This is the pump body of a hand-pumped rebar cutter: it turns a plunger's strokes into a piston's push at 104 MPa. Lengths run from its front face. The 40 mm piston rests at 49 and moves 21.25 forward. The cutting head screws over the front (M55 x 2, 52 mm pilot) and pulls with 131 kN; a 4 mm dog point at 3, from the side opposite the release stem, must lock it anywhere within 20 degrees either way. From below come a lug, 37.5 to 69, with an M8 screw at 57.5, and at 78 the plunger's M12 x 1 sleeve. A release stem (M10 x 1) enters one side at 63, with an M4 stop screw at 74.5. Two check valves with 4 mm balls and a relief valve use M10 x 1 screws. A rubber reservoir is bound on a 42 mm spigot at the rear, inside a handle cup (M50 x 1.5) that seats at 87 and has its floor at 120. We need 3,000 a year.

Everything here hangs on one block holding 104 MPa without leaks. I turn it from 42CrMo4 bar bought at 32 HRC, 56 mm across and 110 long, so no hardening follows the honing of the cylinder. The cylinder's thinnest pressurised wall is 6 mm, at the round relief behind the head's thread: 104 x (26² + 20²) / (26² - 20²) = 405 MPa. The cylinder's floor is in one piece with its wall and meets the bore with R3, because a sharp corner there would crack.

All drillings are straight. The outlet and relief seat are reached through the cylinder; inlet, relief adjuster and return open at the rear, inside the reservoir, so none needs an outside plug. The dog point gets a track 50 degrees long and 1.5 mm deep round the pilot, open to the front. The lug sits in a slot 1 mm deep that keys it. A 42.5 mm mouth leads the piston's seal in. The outside is blackened.

CAD program (CadQuery, mm):

```python
"""Body. x runs rearward along the cylinder's axis from the cutter's nose, so the front face lies at x = 120:
take 120 off x for lengths from that face. z points up; the release stem enters from -y, the dog point from +y."""

import math
import cadquery as cq

PLAY = 0.05  # of ground running fits, off the shaft
AFT = (1, 0, 0)
FORE = (-1, 0, 0)
FAR = (0, 1, 0)
UP = (0, 0, 1)
HEAD_THREAD = 55
THREAD_FROM = 128
THREAD_TO = 147
PILOT_D = 52
TRACK_ARC, TRACK_R, TRACK_END, TRACK_FLOOR = 50, 3, 126, PILOT_D / 2 - 1.5  # round the pilot: the dog clamps on its floor wherever the tight head stands
BODY_D, BODY_END = 56, 207
SKIN = BODY_D / 2
BORE, MOUTH_X, FLOOR_X, CORNER_R, RELIEF_W = 40, 120, 169, 3, 4
LEAD_D = 42.5
LEAD_L = 3.5
CUP_THREAD = 50
CUP_RELIEF_D = 47.5
CUP_RELIEF_W = 3
SPIGOT_X = 220
SPIGOT_D, REAR_X, BEAD_D, BEAD_W, BEAD_X = 42, 230, 39.5, 5, 224.5
BACKUP_T = 1.5
PIVOT = (177.5, -49)
PUMP_X = 198
CHAMBER_D = 7.5
PUMP_TOP = 21
LEAD_IN = 0.4
SLEEVE_THREAD = 12
SLEEVE_STEP = -13
SLEEVE_TOP = -2.7
PUMP_SEAL_D = 10
PUMP_SEAL_W = 2.9
PUMP_SEAL_TOP = SLEEVE_TOP + BACKUP_T + PUMP_SEAL_W
LUG_FRONT, LUG_REAR, LUG_TOP = 157.5, 189, -27
LUG_PLAY = 0.1
VALVE_THREAD, VALVE_PITCH, VALVE_CORE = 10, 1, 9  # M10 x 1
CHECK_Z = 11
CAGE_D = 5.2
CAGE_L = 8.5
PORT_D = 3
CHECK_OFFSET = 6
POCKET_L = 2
THROAT_D = 2
OUTLET_SEAT, INLET_SEAT = PUMP_X - CHECK_OFFSET, PUMP_X + CHECK_OFFSET + CAGE_L
STRAINER_D, STRAINER_X, WASHER_T = 12, 227.5, 1
RELIEF_Y = 11.5
RELIEF_SEAT = 184.5
RELIEF_FLOOR = 186.5
KNOB_X = 183
RELEASE_SEAT = -5
RELEASE_SEAT_D = 2
GLAND_D = 8
GLAND_END = -15
RETURN_Y, RETURN_D = -9, 4
STOP_X = KNOB_X + 11.5
STOP_BORE_D = 6
STOP_SUNK = 2.5
STOP_THREAD = 4


def tapped(length, d=VALVE_THREAD):
    """A valve screw's hole: thread, and core to a flat floor."""
    return [(d, length - 1.6 * VALVE_PITCH), (d - VALVE_PITCH, length, True)]


BODY_HOLES = {
    "pump": ((PUMP_X, 0, -SKIN), UP, [*tapped(SKIN + SLEEVE_STEP, SLEEVE_THREAD), (PUMP_SEAL_D, SKIN + PUMP_SEAL_TOP, True), (CHAMBER_D, SKIN + PUMP_TOP, True)]),
    "lug": ((PIVOT[0], 0, LUG_TOP), UP, [(8, 12), (6.8, 15)]),
    "outlet": ((FLOOR_X, 0, CHECK_Z), AFT, [*tapped(OUTLET_SEAT - CAGE_L - FLOOR_X), (CAGE_D, OUTLET_SEAT - FLOOR_X - 0.3 * (CAGE_D - PORT_D)), (PORT_D, PUMP_X - FLOOR_X)]),
    "inlet": ((REAR_X, 0, CHECK_Z), FORE, [(STRAINER_D, REAR_X - STRAINER_X, True), *tapped(REAR_X - INLET_SEAT - POCKET_L + WASHER_T),
                                           (CAGE_D, REAR_X - INLET_SEAT + CAGE_L - POCKET_L, True), (PORT_D, REAR_X - INLET_SEAT + CAGE_L - 0.1), (THROAT_D, REAR_X - PUMP_X - 2)]),
    "relief": ((REAR_X, RELIEF_Y, 0), FORE, [(VALVE_THREAD, 18), (VALVE_CORE, REAR_X - RELIEF_FLOOR, True)]),
    "relief seat": ((FLOOR_X, RELIEF_Y, 0), AFT, [*tapped(RELIEF_SEAT - POCKET_L + WASHER_T - FLOOR_X), (CAGE_D, RELIEF_FLOOR - FLOOR_X + 1)]),
    "release": ((KNOB_X, -SKIN, 0), FAR, [*tapped(SKIN + GLAND_END), (GLAND_D, SKIN + RELEASE_SEAT, True), (RELEASE_SEAT_D, SKIN)]),
    "release feed": ((FLOOR_X, 0, 0), AFT, [(PORT_D, KNOB_X - FLOOR_X + 2)]),
    "return": ((REAR_X, RETURN_Y, 0), FORE, [(RETURN_D + 1, 15), (RETURN_D, REAR_X - KNOB_X)]),
    "stop": ((STOP_X, -SKIN, 0), FAR, [(STOP_BORE_D, STOP_SUNK, True), (STOP_THREAD, STOP_SUNK + 9.3), (3.3, STOP_SUNK + 10.5)]),
}


def drilled(at, along, d, depth, flat=False):
    """What a drill takes out."""
    start, way = cq.Vector(*at), cq.Vector(*along)
    hole = cq.Solid.makeCylinder(d / 2, depth, start, way)
    if flat:
        return hole
    return hole.fuse(cq.Solid.makeCone(d / 2, 0, 0.3 * d, start + way * depth, way))


def polar(r, angle):
    return r * math.cos(math.radians(angle)), r * math.sin(math.radians(angle))


pilot = PILOT_D - PLAY
steps = [(LEAD_D, MOUTH_X), (pilot - 1, MOUTH_X), (pilot, MOUTH_X + 0.5), (pilot, THREAD_FROM), (HEAD_THREAD, THREAD_FROM + 1.5),
         (HEAD_THREAD, THREAD_TO), (BODY_D, THREAD_TO + 0.5), (BODY_D, BODY_END),
         (CUP_RELIEF_D, BODY_END), (CUP_RELIEF_D, BODY_END + CUP_RELIEF_W), (CUP_THREAD, BODY_END + CUP_RELIEF_W),
         (CUP_THREAD, SPIGOT_X - 1), (CUP_THREAD - 2, SPIGOT_X), (SPIGOT_D, SPIGOT_X), (SPIGOT_D, REAR_X - 1), (SPIGOT_D - 2, REAR_X),
         (0, REAR_X), (0, FLOOR_X), (BORE, FLOOR_X), (BORE, MOUTH_X + LEAD_L)]
body = (
    cq.Workplane("XZ")
    .polyline([(x, d / 2) for d, x in steps])
    .close()
    .revolve(360, (0, 0, 0), (1, 0, 0))
    .edges(cq.selectors.NearestToPointSelector((FLOOR_X, 0, 0)))
    .fillet(CORNER_R)
)

# round thread relief
body = body.cut(
    cq.Workplane("XZ")
    .moveTo(THREAD_TO - RELIEF_W / 2, (PILOT_D + RELIEF_W) / 2)
    .circle(RELIEF_W / 2)
    .revolve(360, (0, 0, 0), (1, 0, 0))
)

body = body.cut(
    cq.Workplane("YZ", origin=(BEAD_X - BEAD_W / 2, 0, 0))
    .circle(BODY_D / 2)
    .circle(BEAD_D / 2)
    .extrude(BEAD_W)
)

# keys the lug
body = body.cut(
    cq.Workplane("XY", origin=(LUG_FRONT - LUG_PLAY, 0, LUG_TOP - 5))
    .box(LUG_REAR - LUG_FRONT + 2 * LUG_PLAY, BODY_D, 5, centered=(False, True, False))
)

# track for the lock screw's dog; its ends keep the head from unscrewing
track_top = TRACK_FLOOR + 2 * TRACK_R
body = body.cut(
    cq.Workplane("YZ", origin=(MOUTH_X, 0, 0))
    .moveTo(*polar(TRACK_FLOOR, -TRACK_ARC / 2))
    .threePointArc((TRACK_FLOOR, 0), polar(TRACK_FLOOR, TRACK_ARC / 2))
    .tangentArcPoint(polar(track_top, TRACK_ARC / 2), relative=False)
    .threePointArc((track_top, 0), polar(track_top, -TRACK_ARC / 2))
    .tangentArcPoint(polar(TRACK_FLOOR, -TRACK_ARC / 2), relative=False)
    .close()
    .extrude(TRACK_END - MOUTH_X)
)

# lead-in for the stem's seal
body = body.cut(
    cq.Solid.makeCone(GLAND_D / 2 + LEAD_IN, 0, (GLAND_D / 2 + LEAD_IN) * math.sqrt(3),
                      cq.Vector(KNOB_X, GLAND_END, 0), cq.Vector(*FAR))
)

for at, along, sizes in BODY_HOLES.values():
    for size in sizes:
        body = body.cut(drilled(at, along, *size))

result = body
```
